This cover closes an autopilot servo in a dry aircraft bay, and must lift straight up with the output linkage attached. From the box's lower front left corner (x right, y back, z up), the contents fill x 0.8 to 113.2, y 1.0 to 74.7 and z up to 66.8 mm. The linkage swings 1.7 mm in front of y 0. An output bush of 12 mm at x 38 and two posts of 6 mm at x 19 and 57, all at z 44, cross the front plane. M3 threads lie at z 8.5: on the right end at y 18.3 and 69.1, on the left at y 6.9 and 57.7. Feet 10 mm wide and 2 mm thick leave the right end at y 6.5 and 57.3, and the left at y 18.7 and 69.5. A cable grommet with an 8 mm groove sits on the right at y 27.5, z 12. The yearly need is 400.

The cover carries no load, so 0.8 mm 5052 is enough. It is laser-cut, folded down on four sides and painted, which needs no special tool at 400 a year. Outside it measures 114 × 76 × 68 mm, leaving 0.4 mm above the contents and 0.5 mm behind them.

The front skirt fills the narrow gap between contents and linkage. Its window is 45 mm wide round the output, 0.5 mm clear of each post, and runs open to the bottom edge, so the cover lifts past bush and posts. Low on the right the window steps out to x 82.

The right skirt has an 8.2 mm slot that closes over the grommet's groove. Notches 13 mm wide clear the feet, and the skirts end 0.3 mm above the mounting face, so the cover never carries the box. Screw holes of 3.8 mm take up folding error. The front and rear skirts stand 0.2 mm inside the end skirts, leaving open corner seams without welding.

The model, in CadQuery:

```python
"""Lid."""

import math

import cadquery as cq

M3_WIDE = 3.8
LENGTH, DEPTH, HEIGHT = 114, 76, 68
LID_T, LID_R, LID_SEAM, LID_RELIEF, LID_FOOT = 0.8, 0.8, 0.2, 0.5, 0.3
WINDOW_HALF, WINDOW_TOP_HALF, WINDOW_SHOULDER, WINDOW_TOP = 22.5, 13, 46.5, 57.5
WINDOW_STEP_X, WINDOW_STEP_Z = 82, 33.5
LID_HOLE_D, TOP_HOLE_PITCH, TOP_HOLE_PAIRS, SKIRT_HOLE = 2.5, 34, [(LENGTH / 2, 70), (25.5, 7)], (69, 60)
LID_SCREW_YS, LID_SCREW_Z = (18.3, 69.1), 8.5
SHEET = 2
FOOT_W = 10
FOOT_YS = (6.5, 57.3)
GROMMET_Y = 27.5
GROMMET_Z = 12
GROMMET_GROOVE = 8
AXIS = (38, 44)  # x and z of the output shaft
LOOSE = 0.2

RIGHT_END = cq.Plane(origin=(LENGTH, 0, 0), xDir=(0, 1, 0), normal=(1, 0, 0))
LEFT_END = cq.Plane(origin=(0, DEPTH, 0), xDir=(0, -1, 0), normal=(-1, 0, 0))

corner, x = LID_T + LID_R, AXIS[0]
skirt, start = HEIGHT - corner, corner + LID_RELIEF


def bend_section(workplane, width):
    """The section of the top sheet with a right-angle bend at each side, width over the outsides."""
    outer, inner = corner * math.sqrt(0.5), LID_R * math.sqrt(0.5)
    return (
        workplane.moveTo(0, skirt)
        .threePointArc((corner - outer, skirt + outer), (corner, HEIGHT))
        .lineTo(width - corner, HEIGHT)
        .threePointArc((width - corner + outer, skirt + outer), (width, skirt))
        .lineTo(width - LID_T, skirt)
        .threePointArc((width - corner + inner, skirt + inner), (width - corner, HEIGHT - LID_T))
        .lineTo(corner, HEIGHT - LID_T)
        .threePointArc((corner - inner, skirt + inner), (LID_T, skirt))
        .close()
    )


def across(y):
    """The workplane at depth y as seen from the front; extrusions run toward the viewer."""
    return cq.Workplane("XZ", origin=(0, y, 0))


# top with its four bends
lid = bend_section(cq.Workplane("YZ", origin=(start, 0, 0)), DEPTH).extrude(LENGTH - 2 * start)
lid = lid.union(bend_section(across(DEPTH - start), LENGTH).extrude(DEPTH - 2 * start))
top_holes = [(hx + side * TOP_HOLE_PITCH / 2, hy) for hx, hy in TOP_HOLE_PAIRS for side in (-1, 1)]
lid = lid.cut(
    cq.Workplane("XY", origin=(0, 0, HEIGHT)).pushPoints(top_holes).circle(LID_HOLE_D / 2).extrude(-LID_T)
)

# front and back
for y in (LID_T, DEPTH):
    panel = (
        across(y)
        .moveTo(LID_T + LID_SEAM, LID_FOOT)
        .rect(LENGTH - 2 * (LID_T + LID_SEAM), skirt - LID_FOOT, centered=False)
        .extrude(LID_T)
    )
    if y == LID_T:  # window round the output
        window = (
            across(y)
            .polyline([
                (x - WINDOW_HALF, 0), (WINDOW_STEP_X, 0), (WINDOW_STEP_X, WINDOW_STEP_Z), (x + WINDOW_HALF, WINDOW_STEP_Z),
                (x + WINDOW_HALF, WINDOW_SHOULDER), (x + WINDOW_TOP_HALF, WINDOW_TOP), (x - WINDOW_TOP_HALF, WINDOW_TOP),
                (x - WINDOW_HALF, WINDOW_SHOULDER),
            ])
            .close()
            .extrude(LID_T)
        )
        panel = panel.cut(window)
        panel = panel.cut(across(y).moveTo(*SKIRT_HOLE).circle(LID_HOLE_D / 2).extrude(LID_T))
    lid = lid.union(panel)

# ends
for right, end in ((True, RIGHT_END), (False, LEFT_END)):
    panel = cq.Workplane(end).moveTo(0, LID_FOOT).rect(DEPTH, skirt - LID_FOOT, centered=False).extrude(-LID_T)
    notches = (  # notches over the feet
        cq.Workplane(end)
        .pushPoints([(y, 0) for y in FOOT_YS])
        .rect(FOOT_W + 3, 2 * (SHEET + LID_FOOT))
        .extrude(-LID_T)
    )
    screws = (
        cq.Workplane(end)
        .pushPoints([(y, LID_SCREW_Z) for y in LID_SCREW_YS])
        .circle(M3_WIDE / 2)
        .extrude(-LID_T)
    )
    panel = panel.cut(notches).cut(screws)
    if right:  # slot that closes over the grommet
        groove = GROMMET_GROOVE + LOOSE
        panel = panel.cut(
            cq.Workplane(end).pushPoints([(GROMMET_Y, 0)]).slot2D(2 * GROMMET_Z + groove, groove, 90).extrude(-LID_T)
        )
    lid = lid.union(panel)

result = lid
```
